When the press holds, this spool cuts the pump's flow back at the set pressure. Delivery oil acts on its end, an adjustable spring on its head.

All distances run from the seat face in the valve body, into its honed 4 mm bore:
- 8 mm: 3 mm port from the power limiter
- 15.5 mm: 6 mm port to the stroking cylinder
- 23 mm: 3 mm port with delivery oil
- 27 mm: end of the bore

At rest the first two ports are joined. As pressure lifts the spool towards the spring, it must first part them and then let delivery oil into the second, with hardly any dead travel between.

On the spring's side is a chamber of 20.5 mm. A fixed rim with a 17 mm opening stands 4.5 mm from the seat and must end the lift at 2 mm. The spring measures 15 mm outside and 9.4 mm inside.

Relief valves open at 350 bar: 35 N/mm² x 12.6 mm² = 440 N. The oil is mineral oil. Make 1,200 a year.

No seal ring could pass these ports, so the fit has to seal. The spool is turned from 100Cr6, hardened and ground to 3.98 mm, which leaves 0.02 mm of play. A grinding wheel can't cut a sharp corner between stem and head. A 0.3 mm radius left there would ride on the bore's edge and hold the head about 0.2 mm off its seat, so the groove would overlap the second port by only 0.3 mm at rest. So the stem has an undercut against the head, 0.5 mm wide and 0.2 mm deep, in which the wheel runs out.

**Switching edges.** A groove from 6 to 13 mm joins the first two ports and overlaps the second by 0.5 mm at rest. The land behind it is 6.1 mm long for a 6 mm port. So the old path closes after 0.5 mm of lift and delivery opens after 0.6 mm. At full lift it is open by 1.4 mm.

**Length.** The stem ends at 19.1 mm, 2.4 mm short of the delivery port, so oil always reaches its end.

**Groove 2.5 mm thick at its root.** It passes on the full push: 440 N / 4.9 mm² = 90 MPa.

**Head 19 x 2.5 mm.** It rests on the seat and is wide enough to catch the 17 mm rim. Its thickness leaves the 2 mm of lift. An 8.5 mm pilot, 6 mm long, centres the spring.

CAD program (build123d, mm):

```python
"""Pressure spool."""

from math import copysign
from build123d import *

EDGE = 0.5
SPOOL_PLAY = 0.02
CUTOFF_SPOOL_D = 4
SPOOL_SEAT = -58
HEAD_D = 19
HEAD_T = 2.5
A_Y = -42.5
LINK_Y = -50
RISER_D = 6
CUTOFF_OPENING = 0.5
CUTOFF_OVERLAP = 0.1
SPRING_PILOT_D = 8.5
UNDERCUT_W = 0.5  # against the head, where the grinding wheel runs out
UNDERCUT_DEPTH = 0.2


def outline(points, plane=Plane.XZ):
    """A face through the points; a third number is the radius of the arc that ends there, positive if clockwise."""
    with BuildSketch(plane) as sketch:
        with BuildLine():
            for a, b in zip(points, points[1:] + points[:1]):
                RadiusArc(a[:2], b[:2], copysign(max(abs(b[2]), (Vector(b[:2]) - Vector(a[:2])).length / 2), b[2])) if len(b) > 2 else Line(a[:2], b)
        make_face()
    return sketch.sketch


def band(bore, d, start, end):
    """Half section of a ring or a groove."""
    return [(bore / 2, start), (d / 2, start), (d / 2, end), (bore / 2, end)]


def to_axis(profile, plane=Plane.XZ):
    """Half section from a turned profile to its axis."""
    return outline([(0, profile[0][1])] * (profile[0][0] > 0) + profile + [(0, profile[-1][1])] * (profile[-1][0] > 0), plane)


def spool_profile(d, length):
    r = (d - SPOOL_PLAY) / 2
    return [(SPRING_PILOT_D / 2 - EDGE, -HEAD_T - 6), (SPRING_PILOT_D / 2, EDGE - HEAD_T - 6), (SPRING_PILOT_D / 2, -HEAD_T),
            (HEAD_D / 2, -HEAD_T), (HEAD_D / 2, 0), (r - UNDERCUT_DEPTH, 0), (r - UNDERCUT_DEPTH, UNDERCUT_W), (r, UNDERCUT_W), (r, length)]


CUTOFF_LAND = A_Y - RISER_D / 2 + CUTOFF_OPENING - SPOOL_SEAT
CUTOFF_SPOOL = spool_profile(CUTOFF_SPOOL_D, CUTOFF_LAND + RISER_D + CUTOFF_OVERLAP)
CUTOFF_GROOVE = band(2.5, CUTOFF_SPOOL_D + 1, LINK_Y - 2 - SPOOL_SEAT, CUTOFF_LAND)

with BuildPart() as spool:
    revolve(to_axis(CUTOFF_SPOOL))
    revolve(outline(CUTOFF_GROOVE), mode=Mode.SUBTRACT)

result = spool.part
```
